- Upper of two frame plates in a six-armed spraying drone; with the lower plate, 44 mm beneath, it carries the bending of arms and legs. 100 a year.
- Datum: the drone's centre, angles from +x, mm.
- Arm seats every 60° from 0°: four M4 bolts each, at radius 115 and 157, 24 either side of the arm's axis. On the axis at 115, a 7 mm bolt head must pass through to the seat.
- Legs: M5 screws at (±121, ±67) and (±121, ±83).
- M3 posts at radius 84, every 60° from 30°.
- A 120 × 108 circuit board below, centred, long side along x, must lift out.
- Cables rise through the lower plate at radius 107, at −30°, 30°, 150° and 210°, and turn inward beneath this one.
- Each arm brings up to 102 N·m.
- The cover leaves 332 across twelve flats. Some chemical mist gets in.

The two plates act as a push-pull pair. With 2 mm sheet their mid-planes lie 46 mm apart, so an arm's 102 N·m becomes 2.2 kN in the plane of each. Shared by four M4 bolts in 2 mm of metal, that is 69 MPa of bearing pressure, which 6061-T6 takes easily. A flat part full of holes suits laser cutting, and anodising guards it against the mist.

The outline has twelve sides, 328 across flats, with 8 mm corners. A 150 mm opening joined to a 124 × 112 window lets the board out with 2 mm to spare on each side. Over each seat a 26 × 34 window saves weight and leaves 4 mm of metal to the 8 mm hole for the bolt head. Windows of 26 × 36 above the cables' bends let a finger reach them. At 90° and 270° no leg stands, so I notch the edge there and leave a ring 33 mm wide.

The part in CadQuery (millimetres):

```python
"""Top plate."""

import math
import cadquery as cq

CLEAR = {3: 3.4, 4: 4.5, 5: 5.5}  # clearance holes, ISO 273 medium
ARMS = 6
LEAD_HOLE_R = 107
LEAD_HOLE_ANGLES = (-30, 30, 150, 210)
PLATE_T, PLATE_FLAT, PLATE_CORNER_R = 2, 164, 8
CLAMP_BOLT_Y = 24
CLAMP_STATIONS = (115, 157)  # radii of an arm seat's two pairs of bolts
SEAT_R = sum(CLAMP_STATIONS) / 2
ARM_BOLTS = [(r, y) for r in CLAMP_STATIONS for y in (-CLAMP_BOLT_Y, CLAMP_BOLT_Y)]  # tapped in the seat's lower half, for a bolt from above and a screw from below
KEY_R = CLAMP_STATIONS[0]
KEY_HEAD_ROOM = 8
NOTCH_ANGLES, TOP_WINDOW = (90, 270), (26, 36)
POST_R = 84
OPENING_D = 150
BOARD_SIZE = (120, 108)
LEG_X = 121
LEG_Y = 75
SOCKET_SCREW_Y = 8


def polar(radius, count, start=0):
    return [(radius * math.cos(a), radius * math.sin(a)) for a in (math.radians(start + 360 / count * k) for k in range(count))]


def grid(pitch, centre=(0, 0)):
    return [(centre[0] + i * pitch[0] / 2, centre[1] + j * pitch[1] / 2) for i in (-1, 1) for j in (-1, 1)]


def turned(x, y, angle):
    a = math.radians(angle)
    return (x * math.cos(a) - y * math.sin(a), x * math.sin(a) + y * math.cos(a))


def window(length, width, corner_r):
    return cq.Workplane("XY").rect(length, width).extrude(PLATE_T).edges("|Z").fillet(corner_r)


def around(tool, radius, angle):
    return tool.translate((radius, 0, 0)).rotate((0, 0, 0), (0, 0, 1), angle)


POSTS = polar(POST_R, ARMS, 30)
LEG_TOPS = grid((2 * LEG_X, 2 * LEG_Y))
KEY_BOLTS = polar(KEY_R, ARMS)
ARM_BOLT_PLACES = [turned(x, y, 360 / ARMS * k) for k in range(ARMS) for x, y in ARM_BOLTS]
SOCKET_SCREWS = [(x, y + s * SOCKET_SCREW_Y) for x, y in LEG_TOPS for s in (-1, 1)]

# twelve-sided outline with a flat on +x
plate = cq.Workplane("XY").polyline(polar(PLATE_FLAT / math.cos(math.pi / 12), 12, 15)).close().extrude(PLATE_T)
notch = cq.Workplane("XY").polyline([(-56, -14), (6, -50), (6, 50), (-56, 14)]).close().extrude(PLATE_T)
for angle in NOTCH_ANGLES:
    plate = plate.cut(around(notch, PLATE_FLAT, angle))
plate = plate.edges("|Z").fillet(PLATE_CORNER_R)

plate = plate.cut(cq.Workplane("XY").circle(OPENING_D / 2).extrude(PLATE_T))
plate = plate.cut(window(BOARD_SIZE[0] + 4, BOARD_SIZE[1] + 4, 4))  # the board lifts out

seat_window = window(26, 34, 8)
for k in range(ARMS):
    plate = plate.cut(around(seat_window, SEAT_R, 360 / ARMS * k))

lead_window = window(*TOP_WINDOW, 8)
for angle in LEAD_HOLE_ANGLES:
    plate = plate.cut(around(lead_window, LEAD_HOLE_R, angle))

for d, places in ((CLEAR[4], ARM_BOLT_PLACES), (KEY_HEAD_ROOM, KEY_BOLTS), (CLEAR[5], SOCKET_SCREWS), (CLEAR[3], POSTS)):
    plate = plate.cut(cq.Workplane("XY").pushPoints(places).circle(d / 2).extrude(PLATE_T))

result = plate
```
